Background: a reception robot has a base plate, and 360.5 mm above it a deck that carries the upper body. Four posts on a 220 mm square join the two. Design the post; 160 are needed a year.

Requirements, with heights from the base plate's top:
- It is fixed by one M5 screw through the 5 mm base plate and one through the 3 mm deck, both on its axis.
- Two cross rails meet its inner side at 307 and 339 mm. Each has an M5 thread in its end, reached through the post.
- A side panel is bolted to the outer side of some posts at 210 and 280 mm, and should need no holes in the post.
- The upper body weighs 130 N. A 40 N push may act 800 mm above the deck.
- A neighbouring block stands 11 mm in front of the post's axis.

The post is a short column with threaded ends and a place for panel nuts. Slotted 20 × 20 mm aluminium profile gives all of that from stock. It reaches 10 mm from its axis and clears the block by 1 mm.

It is sawn to 360.5 mm. The 4.2 mm core is tapped M5, 14 mm deep at each end, so the same 16 mm screw fits both: it enters 11 mm through the base plate and 13 mm through the deck. Two 5.5 mm holes cross the post at 307 and 339 mm for the rails' screws. Slot nuts hold the side panel at any height.

A 40 N push 1,160 mm above the base makes 46 Nm. The worst push is along a diagonal, where one post takes all of it across 311 mm: 149 N. With its share of the weight, that post bears about 149 + 33 = 182 N, which is little for this section. Rails and panels stiffen the posts against sway only in their upper part; below, the posts bend. At 10 N a post and 307 mm up to the lower rail, that is 3.1 Nm, or about 4 N/mm² with the section's modulus of 740 mm³, which is little too.

The model, in OpenSCAD:

```openscad
// Lower post.

$fn = 96;

WALL = 3.5;
SKIRT_TOP = 412;
CLEAR = 5.5;  // clearance holes
PANEL_T = 3;
BASE_LOW = 40;
BASE_T = 5;
BASE_TOP = BASE_LOW + BASE_T;
PROFILE = 20;
PROFILE_CORE = 4.2;
END_THREAD = 14;
PROFILE_SLOT = [[3.1, 10], [3.1, 8.2], [5.5, 8.2], [5.5, 6.6], [2.8, 3.9]];
LOWER_RAILS = [352, 384];
DECK_TOP = SKIRT_TOP - WALL;
DECK_LOW = DECK_TOP - PANEL_T;
eps = 0.01;

function profile_outline() =
    let (
        half = PROFILE / 2,
        face = concat(
            [[half, half - 0.6], [half - 0.6, half]],
            PROFILE_SLOT,
            [for (i = [len(PROFILE_SLOT) - 1 : -1 : 0]) [-PROFILE_SLOT[i].x, PROFILE_SLOT[i].y]]
        )
    )
    [for (t = [[1, 0], [0, 1], [-1, 0], [0, -1]], p = face)
        [t.x * p.x - t.y * p.y, t.y * p.x + t.x * p.y]];

// Holes through a profile at these heights.
module cross_holes(along_x) {
    for (z = along_x)
        translate([0, 0, z])
            rotate([0, 90, 0])
                cylinder(d = CLEAR, h = PROFILE + 2 * eps, center = true);
}

module profile(length) {
    difference() {
        linear_extrude(length)
            difference() {
                polygon(profile_outline());
                circle(d = PROFILE_CORE);
            }
        for (z = [-eps, length - END_THREAD])
            translate([0, 0, z])
                cylinder(d = 5, h = END_THREAD + eps);
    }
}

difference() {
    profile(DECK_LOW - BASE_TOP);
    cross_holes([for (z = LOWER_RAILS) z - BASE_TOP]);
}
```
